- One of two upright ribs that stiffen a robot's beam, along which its carriages slide.
- Datum: beam's middle, top of its bed plate. The rib's centre plane is y = 175; its twin stands at y = -175.
- The bed, 31 mm thick, is held by a drive box over x ±312 and overhangs at both ends. A groove 3 mm deep in its top takes shims under the rib, whose foot lies at z = 0. End plates stand at x ±2239 and need a hold on the rib.
- A carriage with glass brings 2.3 kN and 1 kN m nose-down at x = 1950, shared by both ribs. Target: less than 1 mm of sag there from this load.
- A sheet cover 2.3 mm thick, with screw heads 2.8 mm high, rests on top. A crossbar sweeps past at z = 263.
- Sliders pass at y = 195, and a 300 mm lid must come up between the ribs.
- The finished beam is lifted by the ribs.
- High vacuum, 0 to 80 °C. 24 a year.

Depth is what stiffens, and the crossbar limits it. A bar 250 mm high leaves 8 mm over the cover's screw heads. At 30 mm thick it stands 5 mm clear of the sliders, and 320 mm remain between the pair for the lid.

Two such bars have 2 x 30 x 250³ / 12 = 78 million mm⁴. Over the 1638 mm from the drive box, 2.3 kN bends them 0.63 mm and the nose-down moment adds 0.25 mm, without counting the bed.

Extruded 6061 flat bar comes at this section, so it is only sawn to 4478 mm and drilled in a jig. No long face is machined; the bed is set to its line by shims at each screw instead.

Twenty-two M12 threads at 200 mm pitch below hold the bed. On top are 46 M5 threads for the cover and two M12 for eye bolts. The cover has no holes over these two, so it must come off before the beam is lifted. Two M10 threads in each end hold the end plates.

The part in CadQuery (millimetres):

```python
"""Web: one rib, drawn about its own centre plane. y = 0 here is y = 175 on the beam; x and z are the beam's."""

import cadquery as cq

PITCH = {3: 0.5, 4: 0.7, 5: 0.8, 6: 1, 8: 1.25, 10: 1.5, 12: 1.75, 16: 2, 24: 3}
CORE = {3: 2.5, 4: 3.3, 5: 4.2, 6: 5, 8: 6.8, 10: 8.5, 12: 10.2, 16: 14, 24: 21}


def pm(*sizes):
    """Each size on both sides of the middle."""
    return sorted({s * k for s in sizes for k in (-1, 1)})


def grid(xs, ys):
    return [(x, y) for x in xs for y in ys]


def row(first, pitch, count):
    return [first + pitch * k for k in range(count)]


BEAM_X = 2259
END_T, END_HOLES_H = 20, (48, 164)
BED_L = BEAM_X - END_T
BED_T = 31
WEB_T = 30
WEB_H = 250
WEB_HOLES = row(100, 200, 11)
WEB_EYES = pm(1164)
ROOF_HOLES = row(60, 96, 23)


def blind(mouths, d, depth, pilot, deeper):
    """Tools for stepped holes with a drill point, going down from each mouth."""
    tool = (
        cq.Workplane("XZ")
        .polyline([
            (0, 0),
            (d / 2, 0),
            (d / 2, -depth),
            (pilot / 2, -depth),
            (pilot / 2, -(depth + deeper)),
            (0, -(depth + deeper + 0.3 * pilot)),
        ])
        .close()
        .revolve(360, (0, 0, 0), (0, 1, 0))
        .val()
    )
    return mouths.eachpoint(lambda loc: tool.moved(loc), useLocalCoordinates=True)


def tapped(mouths, d, depth):
    return blind(mouths, d, depth, CORE[d], 3 * PITCH[d])


under = cq.Workplane(cq.Plane(origin=(0, 0, 0), xDir=(1, 0, 0), normal=(0, 0, -1)))
top = cq.Workplane("XY", origin=(0, 0, WEB_H))

part = (
    cq.Workplane("XY")
    .box(2 * BED_L, WEB_T, WEB_H, centered=(True, True, False))
    .cut(tapped(under.pushPoints(grid(pm(*WEB_HOLES), [0])), 12, 25))
    .cut(tapped(top.pushPoints(grid(pm(*ROOF_HOLES), [0])), 5, 12))
    .cut(tapped(top.pushPoints(grid(WEB_EYES, [0])), 12, 25))  # for eye bolts, to lift the beam
)
for k in (1, -1):
    end = cq.Workplane(cq.Plane(origin=(k * BED_L, 0, 0), xDir=(0, k, 0), normal=(k, 0, 0)))
    part = part.cut(tapped(end.pushPoints(grid([0], [h - BED_T for h in END_HOLES_H])), 10, 24))

result = part
```
